This panel closes the right rear side of a small indoor rover and ties floor, roof and rear wall together. Measure y rearward from the front axle and heights from the floor's underside.

It starts at y 84, where the front panel ends. The roof (3 mm thick) falls 13 degrees rearward to a corner at y 209.5, height 133.3; from there the rear wall (3 mm) runs down to y 221. The floor is 4 mm thick, with a notch in its edge at y 120, 10.4 mm long and 3 mm deep. All three lie inside the panel and fix 5 mm in from its inner face: floor at y 104 and 179, roof at y 104 and 190, rear wall at heights 105 and 22.

A window frame covers y 87 to 192 at height 64, narrowing to 87 to 164 at height 129; its sleeve lies 5.4 mm inside that outline. A 13.8 x 4.5 mm motor plug must pass near y 160, low down. A motor mount leans on the outside at y 185 to 215, with up to 55 N at height 19. Two needed yearly.

Three plates meet this wall at three angles, so I want their seats in one piece with it. It is printed in PETG with the outer face on the bed: the visible side comes out smooth, and the lugs grow upward.

The wall is 4 mm thick. The mount's 55 N acts 15 mm above the floor's top; over a 30 mm width that gives 55 x 15 / (30 x 4² / 6) = 10 MPa, along the layers, which PETG stands.

Six lugs, 9.5 x 9 x 9 mm with brass inserts, take the screws, two for each plate. Ledges 3 mm square back the plates' edges. A key 10 mm long drops into the floor and sets the panel's place before any screw goes in.

The window is cut 0.2 mm larger all round than the frame's sleeve. The plug passes through a three-cornered opening with rounded corners, about 27 mm wide and 22 high. The sharp tip at the top of the seam is cut back.

CAD program (CadQuery, mm):

```python
"""Right rear panel, where it stands in the rover: x to the rover's left from its middle, y rearward from the front axle, z up from the ground. The floor's underside is at z = 78."""

from math import cos, radians, sin, tan
import cadquery as cq

WHEELBASE = 200
BODY_W, SIDE_T, SKIN_T, FLOOR_T, FLOOR_Z = 190, 4, 3, 4, 78
GAP, LEAD_IN = 0.2, 0.3
FACE_Y, FACE_Z, FACE_LEAN = -12, 198, 28  # middle of the display
FACE_TOP = 65
ROOF_FALL, ROOF_L = 13, 196
REAR_LEAN, FLOOR_REAR = 5, 217.5
SEAM_Y = 84  # a whole side wall is longer than the printer's bed
WINDOW_Z, REAR_WINDOW_Y, REAR_WINDOW_RAKE = (142, 207), (87, 192), 28
FRAME_W = 7
FRAME_SLEEVE = 1.6
PORT_Y, PORT_Z, PORT_W, PORT_H = WHEELBASE - 40, 86, 29, 23  # opening for the motor leads
LUG_X, LUG_W, LEDGE = 86, 9, 3
FLOOR_LUGS_Y, ROOF_LUGS, REAR_LUGS = (104, 179), (88, 176), (28, 112)
KEY_Y, KEY_L = 120, 10
INSERT_D, INSERT_L = 4, 6
OUTER_X = BODY_W / 2
INNER_X = OUTER_X - SIDE_T


def frame(origin, tilt):
    """A plane turned about x."""
    return cq.Plane(origin, (1, 0, 0), (0, -sin(radians(tilt)), cos(radians(tilt))))


def side_view(point):
    return point.y, point.z


FLOOR = frame((0, 0, FLOOR_Z), 180)  # y forward, z down
FACE = frame((0, FACE_Y, FACE_Z), 90 - FACE_LEAN)  # y up the face, z out of it
ROOF = frame(FACE.toWorldCoords((0, FACE_TOP)), -ROOF_FALL)  # y down the roof
REAR = frame(ROOF.toWorldCoords((0, ROOF_L)), REAR_LEAN - 90)  # y down the rear wall
REAR_L = (REAR.origin.z - FLOOR_Z) / cos(radians(REAR_LEAN))

side = cq.Workplane("YZ", origin=(-OUTER_X, 0, 0))

# the wall, from the top of the face to the rear
panel = (
    side.polyline([
        (ROOF.origin.y, FLOOR_Z),
        side_view(REAR.toWorldCoords((0, REAR_L))),
        side_view(REAR.origin),
        side_view(ROOF.origin),
    ])
    .close()
    .extrude(SIDE_T)
    .edges("|X").fillet(1.5)
    .faces("<X").edges().chamfer(0.5)
)

port = (
    cq.Workplane("YZ", origin=(-OUTER_X, 0, 0))
    .polyline([(PORT_Y - PORT_W / 2, PORT_Z), (PORT_Y + PORT_W / 2, PORT_Z), (PORT_Y, PORT_Z + PORT_H)])
    .close()
    .extrude(SIDE_T)
    .edges("|X").fillet(1.5)
)

(y0, y1), (z0, z1) = REAR_WINDOW_Y, WINDOW_Z
window = (
    cq.Workplane("YZ", origin=(-OUTER_X, 0, 0))
    .polyline([(y0, z0), (y1, z0), (y1 - REAR_WINDOW_RAKE, z1), (y0, z1)])
    .close()
    .offset2D(-(FRAME_W - FRAME_SLEEVE - GAP), "intersection")
    .extrude(SIDE_T)
    .edges("|X").fillet(1.5)
)
panel = panel.cut(port).cut(window)

# a lug for each screw and a ledge for the floor, the roof and the rear wall
ledge_x = -(INNER_X - LEDGE / 2)
lug_inner_x = LUG_X - LUG_W / 2
for plane, thickness, lugs, (start, end) in (
    (FLOOR, FLOOR_T, [-y for y in FLOOR_LUGS_Y], (8 - FLOOR_REAR, -SEAM_Y)),
    (ROOF, SKIN_T, ROOF_LUGS, (0, ROOF_LUGS[-1])),
    (REAR, SKIN_T, REAR_LUGS, REAR_LUGS),
):
    seat = cq.Workplane(plane).workplane(offset=-thickness)
    lug_blocks = (
        seat.pushPoints([(-(INNER_X + lug_inner_x) / 2, y) for y in lugs])
        .rect(INNER_X - lug_inner_x, LUG_W)
        .extrude(-LUG_W)
    )
    ledge = seat.center(ledge_x, (start + end) / 2).rect(LEDGE, end - start).extrude(-LEDGE)
    panel = (
        panel.union(lug_blocks)
        .union(ledge)
        .copyWorkplane(seat)
        .pushPoints([(-LUG_X, y) for y in lugs])
        .cskHole(INSERT_D, INSERT_D + 2 * LEAD_IN, 90, depth=INSERT_L + 1.5)
    )

key = cq.Workplane("XY", origin=(ledge_x, KEY_Y, FLOOR_Z)).rect(LEDGE, KEY_L).extrude(FLOOR_T)
panel = panel.union(key)

# cut at the seam; the sharp tip at the top of the seam is blunted
seam = SEAM_Y + GAP / 2
top = ROOF.origin.z - (seam - ROOF.origin.y) * tan(radians(ROOF_FALL)) - 0.5
rear_part = cq.Workplane("XY", origin=(-BODY_W, seam, 0)).box(BODY_W, BODY_W, top, centered=False)

result = panel.intersect(rear_part)
```
